Beside the spine of a leaning toy robot runs a pair of telescopic stays that should look like dampers at work. Design the sliding inner member. It transmits no drive; it only has to follow the motion and never come apart.

Datum: the point where the rod's own axis crosses its upper pivot axis, which runs fore and aft.
- The trunk plate's rear face is 3.5 mm ahead of the datum. A 3.25 mm hole goes through its 3.5 mm thickness, and the piece in front leaves 3.2 mm more depth behind that hole.
- The lower sleeve swings on its own pivot. Its bore is 3.25 mm at the narrowest and open at both ends, from 3 mm below that pivot to 13 mm above it.
- As the robot leans, the two pivots move between 23.9 and 35.2 mm apart.

Make 80,000 a year, for indoor use with some damp.

Length is the only real question. At 35.2 mm between pivots the rod must still be in the sleeve. At 23.9 mm it should not poke out below.

A rod reaching 26.5 mm from the pivot does both. Extended, 26.5 - (35.2 - 13) = 4.3 mm stays engaged. Closed, the tip stops 0.4 mm inside the sleeve's lower end.

The rod is 3 mm thick, for 0.25 mm of play, with a small chamfer at the tip. At the top is a 5 mm eye, from which a 3 mm pin points forward. The pin is 6.7 mm long: it passes through the whole trunk plate and 3 mm beyond, so small play cannot work it out.

Rod and pin are one ABS injection moulding. It is parted through the rod's axis, where a round bar releases both ways, and the pin lies along the draw.

The model, in OpenSCAD:

```openscad
// Waist rod.

$fn = 96;

DRAFT = 1.0;
PIN_DRAFT = 0.6;
GAP = 0.2;
LEAD_IN = 0.3;
PEG = 3;
SPINE_FRONT = 11.3;
SPINE_BACK = 14.8;
STAY_X = 18.3;
ROD_PIN_END = SPINE_FRONT - 3;  // a waist rod's pin runs through the spine into the chest frame
END = [0, 90, 0];

// A round bar along z; steps: [diameter, distance from start].
module turned(steps) {
    rotate_extrude()
        polygon([
            [0, steps[0][1]],
            for (s = steps) [s[0] / 2, s[1]],
            [0, steps[len(steps) - 1][1]]
        ]);
}

// A boss drafted both ways from its parting at z = 0.
module barrel(d, low, high, edge) {
    d_low = d - 2 * tan(DRAFT) * (-low - edge);
    d_high = d - 2 * tan(DRAFT) * (high - edge);
    turned([
        [d_low - 2 * edge, low],
        [d_low, low + edge],
        [d, 0],
        [d_high, high - edge],
        [d_high - 2 * edge, high]
    ]);
}

// A drafted pin with a lead-in; it starts a little inside the face that carries it.
module pin(d, root, tip) {
    length = abs(tip - root);
    end = d - 2 * tan(PIN_DRAFT) * (length - LEAD_IN);
    translate([0, 0, root])
        rotate([tip < root ? 180 : 0, 0, 0])
            turned([
                [d + tan(PIN_DRAFT), -0.5],
                [end, length - LEAD_IN],
                [end - 2 * LEAD_IN, length]
            ]);
}

union() {
    rotate([180, 0, 0])
        turned([[PEG, 0], [PEG, 26], [PEG - 0.8, 26.5]]);
    rotate(END) {
        barrel(5, SPINE_BACK - STAY_X + GAP, 2.5, 0.4);
        pin(PEG, SPINE_BACK - STAY_X + GAP, ROD_PIN_END - STAY_X);
    }
}
```
